- Encloses a rover's wheel motor, holds it on the wheel's axis and takes its torque.
- Datum: outer face of the 8 mm arm that carries the drive; positive toward the wheel.
- Gearmotor: 22 mm diameter, 57 mm long, face at +11.5. Face has a 10 mm pilot, 2 mm high, and three M2 threads on a 17 mm circle. Its plug ends at −49.5.
- Wheel bearing housing: 26 mm bore from −3 to +16.2.
- Arm: 30 mm hole; four M3 screws on a 37 mm circle come from the inner side and thread into the housing.
- Rear cap, pushed in by hand: 22.9 mm skirt with a 23.6 mm bead, crest 6.3 to 6.6 mm inside the mouth.
- Torque 1.6 N m, peak 2.4.
- From −50 to the rear, keep within 34 mm diameter.
- Fine dust; eight a year.

The motor must sit true to the wheel bearings, so the can passes through the arm and locates in the housing's own bore. Its spigot is 25.96 mm in 26.

All of it is round, so it is turned from 6061, which also carries the motor's heat to the arm. The 23 mm bore clears the motor and leaves a 1.5 mm wall. A 2.5 mm end wall takes the pilot and three M2 screws; at peak torque each carries 2.4 / (3 × 0.0085) = 94 N.

A flange 44 mm across and 2.5 mm thick lies on the arm's inner face, under the same four screws that hold the housing. The tube runs back to −55, 5.5 mm past the plug. Near its mouth a groove 23.7 mm across takes the cap's bead and still leaves 1.15 mm of wall.

The part in build123d (millimetres):

```python
"""Motor can. Origin: on the wheel's axis, in the arm's outer face; z toward the wheel"""

import math
from build123d import *

ROCKER_T = 8
DRIVE_FLANGE_D = 44
DRIVE_PCD = 37
CAN_D = 26
CAN_BORE = 23
CAN_END = -55
MOTOR_FACE = 11.5
CAN_WALL = 2.5
MOTOR_PCD = 17
BEAD, BEAD_AT = 0.3, (5.8, 6.3, 6.6, 8)  # the snap bead of a motor's cap: the foot of its catch, its crest from and to, the skirt's tip
CLEAR = {2: 2.4, 2.5: 2.9, 3: 3.4, 4: 4.5, 6: 6.6}  # ISO 273 clearance holes
DOWN = (Align.CENTER, Align.CENTER, Align.MAX)


def polar(r, degrees):
    return r * math.cos(math.radians(degrees)), r * math.sin(math.radians(degrees))


def circle_of(pcd, count, start=45):
    return [polar(pcd / 2, start + 360 * k / count) for k in range(count)]


def holes(places, d, depth):
    """Holes that go in from each place, against its z."""
    with Locations(*places):
        Cylinder(d / 2, depth, align=DOWN, mode=Mode.SUBTRACT)


def half_section(corners):
    """A turned piece's section from corners (diameter, z) or (diameter, z, chamfer)."""
    points = []
    for before, corner, after in zip([corners[-1], *corners], corners, [*corners[1:], corners[0]]):
        here = Vector(corner[0] / 2, 0, corner[1])
        points += [here + (Vector(n[0] / 2, 0, n[1]) - here).normalized() * corner[2] for n in (before, after)] if len(corner) == 3 else [here]
    return Face(Wire.make_polygon(points))


def bead_groove(bore, mouth, inward):
    """The corners of the groove that takes a cap's bead, from the can's mouth inward."""
    near, far, root = mouth + inward * BEAD_AT[0], mouth + inward * (BEAD_AT[-1] - 0.4), bore + 2 * BEAD + 0.1
    return [(bore, near), (root, near), (root, far), (bore, far)]


front, flange = MOTOR_FACE + CAN_WALL, -ROCKER_T
with BuildPart() as can:
    revolve(half_section([(CAN_BORE, CAN_END, 0.3), (CAN_D, CAN_END, 0.3), (CAN_D, flange - 2.5), (DRIVE_FLANGE_D, flange - 2.5, 0.3), (DRIVE_FLANGE_D, flange, 0.3), (CAN_D - 0.04, flange),
                          (CAN_D - 0.04, front, 0.5), (10, front), (10, MOTOR_FACE), (CAN_BORE, MOTOR_FACE), *bead_groove(CAN_BORE, CAN_END, 1)[::-1]]), Axis.Z)
    holes([(*p, flange) for p in circle_of(DRIVE_PCD, 4)], CLEAR[3], 2.5)
    holes([(*p, front) for p in circle_of(MOTOR_PCD, 3, 30)], CLEAR[2], CAN_WALL)  # face of a 22 mm gearhead

result = can.part
```
